This cover encloses a heating block that runs at up to 150 °C, while leaving the block's top open for glass tubes. Taking the block's axis as centre and z from the bench, the block is 206 × 57 mm with its top at z = 137. A ledge round it, 216 × 65 mm at z = 134.3, carries a 6 mm sponge seal that the cover must press down to 4.5 mm. Heater screws reach y = ±33.2, and 5 mm of lagging has to fit outside them. The case below has a deck at z = 68, which must stay open to air along both long sides, and end seats at x = ±118.4, 72 mm wide from z = 48 to 63, with M4 threads at y = ±25, z = 57. People will touch it, and the heaters inside run on 230 V mains, so its steel must be earthed. Volume is 300 a year, with no money for press tools.

Folding suits a box made 300 times a year: one laser-cut blank of 1.2 mm steel, four walls bent down, seams welded, then powder coat. Paint keeps the screws from making a sure earth, so a 6.3 mm earth tab, a separate piece not drawn here, is spot-welded inside the −x end wall at y = 32, z = 80 before coating, and its blade is masked. The earth lead plugs on there.

The seal fixes the underside at z = 138.8, so the top is at 140. Seen from above, a window of 209 × 58 mm clears the block by 1.5 mm at the ends and 0.5 mm at the sides, and its edge overlaps the seal by 3.5 mm all round.

Outside it measures 240 × 82 mm. The inner faces stand at y = ±39.8, which leaves 6.6 mm beyond the heater screws for the lagging. The long walls stop at z = 73, 5 mm above the deck, so air passes. The end walls run on down to z = 48 and lap the seats with 0.4 mm of play at each end. Two 4.5 mm holes in each take the screws.

The cover does not guard the block's top, which lies open at up to 150 °C only 3 mm below the window's rim, and the rim gets hot too. A plain cover would give no warning of this, so a 12 mm hot-surface sign, ISO 7010 W017 in black on yellow, is printed on the top at each end of the window. The flat strip there is 13.3 mm wide, which leaves 0.65 mm on either side of the sign. The signs go on after the powder coat, in a baked two-part epoxy ink rated for at least 150 °C, and read from the +y side, where the user stands. They warn of the heat but do not keep fingers off it.

The part in OpenSCAD (millimetres):

```openscad
// Cover. One blank with four walls folded down; its top face lies on z = 0.

$fn = 96;

SIDES = [-1, 1];
CLEAR_4 = 4.5;
SHEET_T = 1.2;
SEAM = 0.2;  // the cover's seams are welded and dressed; the weld is not drawn
Z_BAND = 48;
COVER_L = 240;
COVER_W = 82;
COVER_T = SHEET_T;
COVER_R = 1;
Z_TOP = 140;
Z_SLOT = 73;
COVER_WINDOW = [209, 58];  // the flat strip at each end takes a printed 12 mm hot-surface sign
COVER_SCREW_Y = 25;
COVER_SCREW_Z = 57;

bend = COVER_R + COVER_T;
eps = 0.1;

// Box centred in x and y, with its top at z = 0
module box_down(size) {
    translate([0, 0, -size[2] / 2]) cube(size, center = true);
}

// Folded wall: section in XY, extruded to both sides
module wall(half, drop, width) {
    steps = $fn / 4;
    outer = [for (i = [0 : steps]) let (a = 90 - 90 * i / steps)
        [half - bend + bend * cos(a), -bend + bend * sin(a)]];
    inner = [for (i = [0 : steps]) let (a = 90 * i / steps)
        [half - bend + COVER_R * cos(a), -bend + COVER_R * sin(a)]];
    linear_extrude(height = width - 2 * bend, center = true)
        polygon(concat(
            [[half - bend - 1, 0]],
            outer,
            [[half, -drop], [half - COVER_T, -drop]],
            inner,
            [[half - bend - 1, -COVER_T]]
        ));
}

difference() {
    union() {
        box_down([COVER_L - 2 * bend, COVER_W - 2 * bend, COVER_T]);
        for (a = [0, 180]) rotate([0, 0, a]) {
            rotate([90, 0, 90]) wall(COVER_W / 2, Z_TOP - Z_SLOT, COVER_L);
            rotate([90, 0, 0]) wall(COVER_L / 2, Z_TOP - Z_BAND, COVER_W);
        }
        for (s = SIDES) {
            translate([0, s * (COVER_W - COVER_T) / 2, -bend - SEAM])  // the long walls lap the ends
                box_down([COVER_L, COVER_T, Z_TOP - Z_SLOT - bend - SEAM]);
            translate([s * (COVER_L - COVER_T) / 2, 0, -bend - SEAM])
                box_down([COVER_T, COVER_W - 2 * (COVER_T + SEAM), Z_TOP - Z_SLOT]);
            translate([s * (COVER_L - COVER_T) / 2, 0, Z_SLOT - Z_TOP - SEAM])
                box_down([COVER_T, COVER_W, Z_SLOT - Z_BAND - SEAM]);
        }
    }
    cube([COVER_WINDOW[0], COVER_WINDOW[1], 2 * (COVER_T + eps)], center = true);
    for (s = SIDES)
        translate([0, s * COVER_SCREW_Y, COVER_SCREW_Z - Z_TOP])
            rotate([0, 90, 0])
                cylinder(h = COVER_L + 2 * eps, d = CLEAR_4, center = true);
}
```
